The upper housing of a splash-proof servo carries its mounting ears and closes the gear room. Datum: plan centre on the joint face, z up.

- Joint: 20 x 40.6 mm; a lip 17.3 x 37.9 mm enters, with a sealing cord round it.
- Four 2 mm thread-forming screws from below at (±7.9, ±18.2), tips at z 5.7.
- Mounting: four 4.5 mm holes on 10 x 48.5 mm, ears resting at z 0, at most 60 mm overall.
- Output at (0, 10.3): bearing 10 x 3 mm, z 8.1 to 11.1, 104 N sideways; shim 8 x 0.2 mm on it; shaft 5.99 mm with a 0.8 mm thick O-ring above. The horn turns from z 14.1.
- Two bushes, 3.5 x 1.6 mm, at (0, -1.1) and (0, -10.1), lower faces at z 8.0; pin ends up to z 10.5.
- Wheels to clear, lifted by their play: 17 mm across at (0, 10.3), up to z 5.3; 14.5 mm across at (0, -1.1), up to z 7.9.
- A 2 mm pin on the output wheel, radius 6, z 5.2 to 7.2, points to +y at neutral and must stop at ±95° against 147 N.
- A flat for a 16 x 10.5 mm label.
- Make 50,000 yearly.

Ears, bearing seats and stops all come out of one mould in PA6-GF30, drawn along z. The outer wall and the gear room have 0.6° of draft; the ears, seats, bosses and lugs are straight, at most 4.9 mm deep, so their steel must be polished along the draw.

The bearing presses into a 9.98 mm seat inside a 12.4 mm boss, which leaves 1.2 mm of wall. Above it a 7.35 mm bore squeezes the O-ring into 0.68 mm, or 15%, and a 0.8 mm lip with a 6.2 mm hole keeps it in. The crown ends at z 13.2, so the horn clears it by 0.9 mm.

The bush bosses are 5.5 mm across, with relief holes up to z 10.7 for the pin ends. Two lugs, 3 mm wide, run from the bearing boss to the side walls and are tied to the roof, so the stop force does not bend a free post.

The ears are 2.4 mm thick and span 54.3 mm, each with a rib to the end wall. Their holes open outwards through 2.6 mm slots. Screw pilots taper from 1.8 mm and take the last 5.7 mm of each screw.

The part in CadQuery (millimetres):

```python
"""Top cover. The joint face, z 0 in the brief, lies here at z 27.6 (TOP_Z)."""

import math
import cadquery as cq

CASE_W, CASE_L, CASE_R = 20, 40.6, 1
DECK_Z = 25
TOP_Z = 27.6
SHOULDER_Z = 37.7
WALL, DRAFT = 1.2, 0.6
SCREW_X = 7.9
SCREW_Y = 18.2
SCREW_D = 2
SCREW_PILOT = 1.8
SCREWS = [(i * SCREW_X, j * SCREW_Y) for j in (1, -1) for i in (1, -1)]
ROOM_WALL, ROOM_CORNER, ROOM_R = 1.3, 2.4, 3  # the eight-sided room: wall, cut corner from the screw, radius
LEAD_IN = 0.3
STAGES = [(0.3, 9, 51, 0.3), (0.3, 10, 50, 0.35), (0.4, 10, 35, 0.35), (0.4, 16, 41, 0.3)]
CENTRES = [m * (pinion + wheel) / 2 for m, pinion, wheel, _ in STAGES]
OUTPUT_Y = 10.3
MIDDLE_Y = OUTPUT_Y - CENTRES[3]
MOTOR_Y = MIDDLE_Y - CENTRES[0]
WHEEL_FACE = [1, 1.4, 2.2, 4.4]
END_FLOAT, OUTPUT_FLOAT, RUN_GAP = 0.2, 0.1, 0.2
PROUD, EDGE = 0.1, 0.1  # a thrust face above the face round it; a broken edge
FIRST_Z = DECK_Z + RUN_GAP
SECOND_Z = FIRST_Z + WHEEL_FACE[0] + END_FLOAT + RUN_GAP
OUTPUT_Z = SECOND_Z + WHEEL_FACE[1] + END_FLOAT + RUN_GAP
THIRD_Z = OUTPUT_Z + WHEEL_FACE[3] + OUTPUT_FLOAT + RUN_GAP
WHEEL_Z = [FIRST_Z, SECOND_Z, THIRD_Z, OUTPUT_Z]  # underside of the wheel of each stage
WHEEL_TOP = [z + face for z, face in zip(WHEEL_Z, WHEEL_FACE)]
PIN_D = 1.5
BUSH_D = 3.5
BUSH_L = 1.6
BUSH_BOSS = 5.5
PIN_ROOM = 1.1
UPPER_BEARING = (6, 10, 3)
UPPER_PRESS = 0.02
STOP_D = 2
TRAVEL, OVERTRAVEL, LUG_W = 90, 5, 3  # each way from neutral; a lug takes 147 N at stall
SEAL_SEAT = 7.35
SEAL_DEEP = 1.2
SHIM_SEAT = 8.3
SHIM_DEEP = 0.25
TAB_W, TAB_SPAN, TAB_T, TAB_R = 18.6, 54.3, 2.4, 1.3
MOUNT_X, MOUNT_Y, MOUNT_D, MOUNT_SLOT = 10, 48.5, 4.5, 2.6
RIB_W, RIB_H, RIB_L = 1.1, 1.6, 6.3
DISC_D, PLATEAU_W, PLATEAU_END, PLATEAU_Z, PLATEAU_R, WAIST_R = 19.7, 18, -13.9, 39.4, 0.8, 1.5
PAD_START, PAD_Z, BUMP_Y, BUMP_R = -1.6, 39.6, -2.2, 2.5
STEP_R, STEP_END, STEP_Z = 5.9, -16.9, 39.1
BOSS_D, BOSS_Z, CROWN_D, CROWN_Z, SHAFT_HOLE = 12.8, 40.5, 10.8, 40.8, 6.2
GATE_AT, GATE_D, GATE_DEEP, GATE_PIP = (-4.8, 2.1), 2.2, 0.2, 0.9
BLEND = 0.15
ROOF_Z, BEARING_BOSS = 38, 12.4
LABEL_Y = (PAD_START + PLATEAU_END) / 2
ROOM_X, ROOM_Y = CASE_W / 2 - ROOM_WALL, CASE_L / 2 - ROOM_WALL
TOP_BUSH_Z = WHEEL_TOP[2] + PROUD + END_FLOAT
UPPER_BEARING_Z = WHEEL_TOP[2] + END_FLOAT + RUN_GAP
UPPER_BEARING_TOP = UPPER_BEARING_Z + UPPER_BEARING[2]
GLAND_Z = UPPER_BEARING_TOP + OUTPUT_FLOAT


def level(z):
    return cq.Workplane("XY", origin=(0, 0, z))


def room_outline(grow=0.0, corner=ROOM_CORNER):
    """The eight-sided room inside the four screws; lips, grooves and gaskets follow it."""
    x, y = ROOM_X + grow, ROOM_Y + grow
    diagonal = SCREW_X + SCREW_Y - (corner - grow) * math.sqrt(2)
    half = [(x, x - diagonal), (x, diagonal - x), (diagonal - y, y), (y - diagonal, y)]
    points = half + [(-u, -v) for u, v in half]
    return cq.Sketch().polygon(points + points[:1]).vertices().fillet(ROOM_R + grow).reset()


def case_outline():
    return cq.Sketch().rect(CASE_W, CASE_L).vertices().fillet(CASE_R).reset()


def drafted(outline, low, high):
    """A prism that narrows upward by the mould's draft."""
    return level(low).placeSketch(outline).extrude(high - low, taper=DRAFT)


def plateau_outline(inset=0.0):
    """The raised top: round about the output, straight to the end of the label."""
    return (
        cq.Sketch()
        .push([(0, (OUTPUT_Y + PLATEAU_END + inset) / 2)])
        .rect(PLATEAU_W - 2 * inset, OUTPUT_Y - PLATEAU_END - inset)
        .reset()
        .vertices()
        .fillet(PLATEAU_R)
        .reset()
        .push([(0, OUTPUT_Y)])
        .circle(DISC_D / 2 - 1.2 * inset)
        .reset()
        .clean()
        .vertices(cq.selectors.BoxSelector((-CASE_W, 0, -1), (CASE_W, OUTPUT_Y - 0.01, 1)))
        .fillet(WAIST_R)
        .reset()
    )


def disc(y, diameter):
    return cq.Sketch().push([(0, y)]).circle(diameter / 2).reset()


def raised(outline, top, foot=SHOULDER_Z):
    """A field of the top cover, its upper edge blended."""
    return level(foot).placeSketch(outline).extrude(top - foot).faces(">Z").edges().fillet(BLEND)


bearing_d, ceiling = UPPER_BEARING[1] - UPPER_PRESS, SHOULDER_Z - WALL
cover = drafted(case_outline(), TOP_Z, SHOULDER_Z).faces(">Z").edges().fillet(BLEND / 3)

# plateau, label pad, curved step and stepped boss
pad = (
    cq.Sketch()
    .push([(0, LABEL_Y)])
    .rect(PLATEAU_W, PAD_START - PLATEAU_END)
    .reset()
    .vertices("<Y")
    .fillet(PLATEAU_R)
    .reset()
    .push([(0, BUMP_Y)])
    .circle(BUMP_R)
    .reset()
    .clean()
)
cover = (
    cover.union(raised(plateau_outline(), PLATEAU_Z))
    .union(raised(pad, PAD_Z))
    .union(raised(disc(STEP_END + STEP_R, 2 * STEP_R), STEP_Z))
    .union(raised(disc(OUTPUT_Y, BOSS_D), BOSS_Z))
)
cover = (
    cover.edges("%CIRCLE")
    .filter(lambda e: abs(e.Center().z - PLATEAU_Z) < 0.01 and abs(e.radius() - BOSS_D / 2) < 0.01)
    .fillet(BLEND)
)
cover = cover.union(raised(disc(OUTPUT_Y, CROWN_D), CROWN_Z))
gate = cq.Workplane(obj=cq.Solid.makeCone(GATE_D / 2 - 2 * GATE_DEEP, GATE_D / 2, GATE_DEEP)).cut(
    cq.Workplane("XY").circle(GATE_PIP / 2).extrude(GATE_DEEP)
)
cover = cover.cut(gate.translate((*GATE_AT, PLATEAU_Z - GATE_DEEP)))

# mounting tabs with slotted holes, and a rib on each
slot_ends = cq.selectors.BoxSelector((-7, 25, -1), (7, 28, 1)) + cq.selectors.BoxSelector((-7, -28, -1), (7, -25, 1))
tabs = (
    cq.Sketch()
    .rect(TAB_W, TAB_SPAN)
    .vertices()
    .fillet(TAB_R)
    .reset()
    .rarray(MOUNT_X, MOUNT_Y, 2, 2)
    .circle(MOUNT_D / 2, mode="s")
    .reset()
    .rarray(MOUNT_X, TAB_SPAN, 2, 2)
    .rect(MOUNT_SLOT, TAB_SPAN - MOUNT_Y, mode="s")
    .reset()
    .vertices(slot_ends)
    .fillet(2 * BLEND)
    .reset()
)
cover = cover.union(raised(tabs, TOP_Z + TAB_T, TOP_Z))
foot, wall = TOP_Z + TAB_T, CASE_L / 2 - BLEND
rib = (
    cq.Workplane("YZ")
    .polyline([(wall, foot), (CASE_L / 2 + RIB_L, foot), (wall, foot + RIB_H)])
    .close()
    .extrude(RIB_W / 2, both=True)
)
cover = cover.union(rib).union(rib.mirror("XZ"))

# gear room
cover = (
    cover.cut(drafted(room_outline(), TOP_Z, ceiling))
    .cut(level(ceiling).placeSketch(plateau_outline(WALL)).extrude(ROOF_Z - ceiling))
    .cut(level(ceiling).center(0, STEP_END + STEP_R).circle(STEP_R - WALL).extrude(ROOF_Z - ceiling))
)

# bosses for the upper bearing and the two bushes
cover = cover.union(
    level(UPPER_BEARING_Z).center(0, OUTPUT_Y).circle(BEARING_BOSS / 2).extrude(ROOF_Z - UPPER_BEARING_Z)
)
bush_z = TOP_BUSH_Z + PROUD
bush_seat = (
    cq.Workplane("XZ")
    .polyline(
        [
            (0, 0),
            (BUSH_D / 2 + LEAD_IN, 0),
            (BUSH_D / 2, LEAD_IN),
            (BUSH_D / 2, BUSH_L - PROUD),
            (PIN_D / 2 + EDGE, BUSH_L - PROUD),
            (PIN_D / 2 + EDGE, BUSH_L - PROUD + PIN_ROOM),
            (0, BUSH_L - PROUD + PIN_ROOM),
        ]
    )
    .close()
    .revolve(360, (0, 0), (0, 1))
)
for y in (MIDDLE_Y, MOTOR_Y):
    cover = cover.union(level(bush_z).center(0, y).circle(BUSH_BOSS / 2).extrude(ROOF_Z - bush_z))
    cover = cover.cut(bush_seat.translate((0, y, bush_z)))

# two lugs that end the stop pin's track
lug_z = WHEEL_TOP[3] + OUTPUT_FLOAT + RUN_GAP
lug_room = level(lug_z).placeSketch(room_outline(EDGE)).extrude(ROOF_Z - lug_z)
for side in (1, -1):
    lug = (
        cq.Workplane("XY")
        .box(ROOM_X - bearing_d / 2, LUG_W, ROOF_Z - lug_z, centered=(False, True, False))
        .translate((bearing_d / 2 + LEAD_IN, side * (STOP_D + LUG_W) / 2, 0))
        .rotate((0, 0, 0), (0, 0, 1), 90 + side * (TRAVEL + OVERTRAVEL))
        .translate((0, OUTPUT_Y, lug_z))
    )
    cover = cover.union(lug.intersect(lug_room))

# seats for bearing, shim and O-ring, and the shaft's hole
seats = (
    cq.Workplane("XZ", origin=(0, OUTPUT_Y, 0))
    .polyline(
        [
            (0, UPPER_BEARING_Z),
            (bearing_d / 2 + LEAD_IN, UPPER_BEARING_Z),
            (bearing_d / 2, UPPER_BEARING_Z + LEAD_IN),
            (bearing_d / 2, GLAND_Z),
            (SHIM_SEAT / 2, GLAND_Z),
            (SHIM_SEAT / 2, GLAND_Z + SHIM_DEEP),
            (SEAL_SEAT / 2 + 2 * EDGE, GLAND_Z + SHIM_DEEP),
            (SEAL_SEAT / 2, GLAND_Z + SHIM_DEEP + LEAD_IN),
            (SEAL_SEAT / 2, GLAND_Z + SEAL_DEEP),
            (SHAFT_HOLE / 2, GLAND_Z + SEAL_DEEP),
            (SHAFT_HOLE / 2, CROWN_Z),
            (0, CROWN_Z),
        ]
    )
    .close()
    .revolve(360, (0, 0), (0, 1))
)
cover = cover.cut(seats)

# pilot holes for the case screws, cored up to the roof
pilot = cq.Workplane(obj=cq.Solid.makeCone(SCREW_PILOT / 2, SCREW_PILOT / 2 - 0.08, ceiling - TOP_Z)).union(
    cq.Workplane(obj=cq.Solid.makeCone(SCREW_D / 2, SCREW_PILOT / 2 - EDGE, LEAD_IN))
)
for x, y in SCREWS:
    cover = cover.cut(pilot.translate((x, y, TOP_Z)))

result = cover
```
